On the far side of the robot's elbow, the joint needs a fixed journal through which eight leads can pass. Quantity: 300 a year.

All y values are from the arm's middle plane. The upper arm's prong lies between y = 50 and 66, with a 53 mm bore and six M4 threads on a 62 mm circle in its outer face. A 12 mm stop pin ends flush in that face, 38 mm from the joint's axis, and the stub's flange must reach over its edge to keep it in. The bore can be 0.1 mm off the joint's true axis. The elbow turns inside the prong and carries a ball bearing, 40 × 52 × 7, from y = 41 to 48, with nothing else to keep it from working outward.

An acetal liner, 32.8 mm outside, snaps through from y = 69 and grips behind the inner end with 28.2 mm between flange and barbs.

Normal loads are about 100 N. When the joint runs on to its end stop, the bearing can push sideways with some 4.9 kN.

A hollow journal with a flange is lathe work. I choose C45, because the bearing surface is ground and the wall is thin.

The journal is 39.98 mm, a sliding fit in the bearing. The bore is 33 mm, so the wall is 3.5 mm. In shear, 4,900 N over 400 mm² is 12 MPa, so the stop load does not decide the wall.

The body in the prong is 52.7 mm, which is 0.3 mm under the bore. The stub can settle in the bearing first and is then tightened, so an error between bore and axis does not strain the joint. Six M4 screws through the 70 × 3 mm flange hold it by friction. For the stop load they must be class 12.9, tightened to about 7 kN each: with a friction coefficient of 0.15 they hold 6.3 kN against 4.9 kN. Class 8.8, at about 4 kN each, would slip at 3.6 kN. The flange also reaches 3 mm over the stop pin and keeps it in.

A 43 mm collar stands 0.7 mm outside the inner ring. It keeps the bearing in its seat without squeezing it. From flange face to inner end the stub is 28 mm long, just under the liner's grip, and the bore's outer mouth is bevelled to lead the liner in.

The model, in FreeCAD:

```python
"""J3 stub."""

import math

import FreeCAD as App
import Part
from FreeCAD import Vector

LEAD_IN = 0.5
FAR_DECK = 66
ELBOW_HALF = 48

BEARING_W = 7
STUB_FLANGE = 3
STUB_PLAY = 0.7
FIT = 0.02

# A hollow stub and its bearing; y of the deck that it is screwed to, and of the side of the link that it carries.
JOURNAL = 40
PILOT = 53
CIRCLE = 62
BORE = 33
DECK = FAR_DECK
LINK = ELBOW_HALF
PLAY = 0.3  # of its pilot

# M4 screws
CLEAR = 4.5
HEAD = 7


def ring(circle, count, z):
    return [Vector(*polar(circle / 2, 360 * k / count), z) for k in range(count)]


def polar(radius, angle):
    return radius * math.cos(math.radians(angle)), radius * math.sin(math.radians(angle))


def turned(profile):
    """Revolves a profile of (r, z)."""
    points = [Vector(r, 0, z) for r, z in profile]
    face = Part.Face(Part.makePolygon(points + points[:1]))
    return Part.makeSolid(face.revolve(Vector(0, 0, 0), Vector(0, 0, 1), 360))


def stub_profile():
    """z = 0 on the deck. The ground journal floats in its bearing; a shoulder before the inner ring keeps the bearing in its seat."""
    bore, journal, pilot, flange = BORE / 2, (JOURNAL - FIT) / 2, (PILOT - PLAY) / 2, (CIRCLE + HEAD + 1) / 2
    collar, shoulder, end = JOURNAL / 2 + 1.5, LINK + STUB_PLAY - DECK, LINK - BEARING_W - DECK
    step = shoulder + 1
    mouths = [(bore + 1, STUB_FLANGE), (bore, STUB_FLANGE - 1), (bore, end)]
    return [(journal - LEAD_IN, end), (journal, end + LEAD_IN), (journal, shoulder), (collar, shoulder), (collar, step), (pilot - LEAD_IN, step),
            (pilot, step + LEAD_IN), (pilot, 0), (flange, 0), (flange, STUB_FLANGE), *mouths]


def stub_cuts():
    return [Part.makeCylinder(CLEAR / 2, STUB_FLANGE + 0.3, at, Vector(0, 0, -1)) for at in ring(CIRCLE, 6, STUB_FLANGE)]


profile = stub_profile()
cuts = stub_cuts()

piece = turned(profile).cut(cuts)

result = piece
Part.show(result)
```
